A rover's axles are steadied by sway bars, each made as two like halves joined in the middle of the frame. Design the half; 20 a year.

Take the bar's pivot axis and the frame's middle as datum. A bought clamp coupling, 26 mm long with 3 mm bores, is centred there and holds 4 N m. Nylon bearings of 3.5 mm bore reach out to 23 mm from the middle; the half is threaded in through them from outside. Its other end carries a drop link by a ball with a 3 mm bore, 9 mm wide, whose centre is 83 mm from the pivot axis and 34 mm from the middle. A 5 mm collar sits on each side of the ball. At full travel the two ends of a bar stand 24 degrees apart, many times a day, in grit and spray.

Coupling and ball both have 3 mm bores, so the half is one length of 3 mm music wire with a single bend, blackened afterwards. It needs no flats or threads: coupling and collars grip the plain wire.

The wire must stay elastic at 24 degrees. A leg that turned off right at 34 mm would leave only about 13 mm of straight wire outside the coupling. So the straight runs out toward 60 mm, and the leg slants back to the ball. Each half then has about 37 mm of straight wire there to twist. With the legs' own bending the bar gives about 1.9 N m, less than half of what the coupling holds, and 16 × 1900 / (π × 3³) = 360 MPa of shear. Bending where the leg starts reaches about 670 MPa, which music wire also bears.

The bend has a 7.5 mm radius on the wire's centreline and starts near 50 mm, well outside the bearing. The leg ends 10 mm past the ball's centre, enough for the outer collar. The inner end stops 0.25 mm short of the middle, so the halves never butt.

CAD program (CadQuery, mm):

```python
"""Sway bar. Half a bar: music wire along z from the frame's middle, bent to a leg that lies toward +x."""

import math
import cadquery as cq

BALL_W = 9
SWAY_PIVOT = (100, 188)
SWAY_BALL = (34, 18, 175)
SWAY_D = 3
SWAY_HALF = 60
SWAY_BEND_R = 7.5
SWAY_GAP = 0.5
SWAY_COLLAR_L = 5

SWAY_L = math.dist(SWAY_PIVOT, SWAY_BALL[1:])
SWAY_EYE = math.hypot(SWAY_L, SWAY_BALL[0] - SWAY_HALF)       # the drop link's ball, along the leg from the corner
SWAY_TIP = BALL_W / 2 + SWAY_COLLAR_L + 0.5
SWAY_TURN = math.atan2(SWAY_L, SWAY_BALL[0] - SWAY_HALF)      # from +z to the leg


def on_leg(s):
    """The point (x, z) on the leg's axis, s from the corner."""
    return (s * math.sin(SWAY_TURN), SWAY_HALF + s * math.cos(SWAY_TURN))


setback = SWAY_BEND_R * math.tan(SWAY_TURN / 2)
path = (
    cq.Workplane("XZ")
    .moveTo(0, SWAY_GAP / 2)
    .lineTo(0, SWAY_HALF - setback)
    .tangentArcPoint(on_leg(setback), relative=False)
    .lineTo(*on_leg(SWAY_EYE + SWAY_TIP))
)
bar = cq.Workplane("XY", origin=(0, 0, SWAY_GAP / 2)).circle(SWAY_D / 2).sweep(path)

result = bar
```
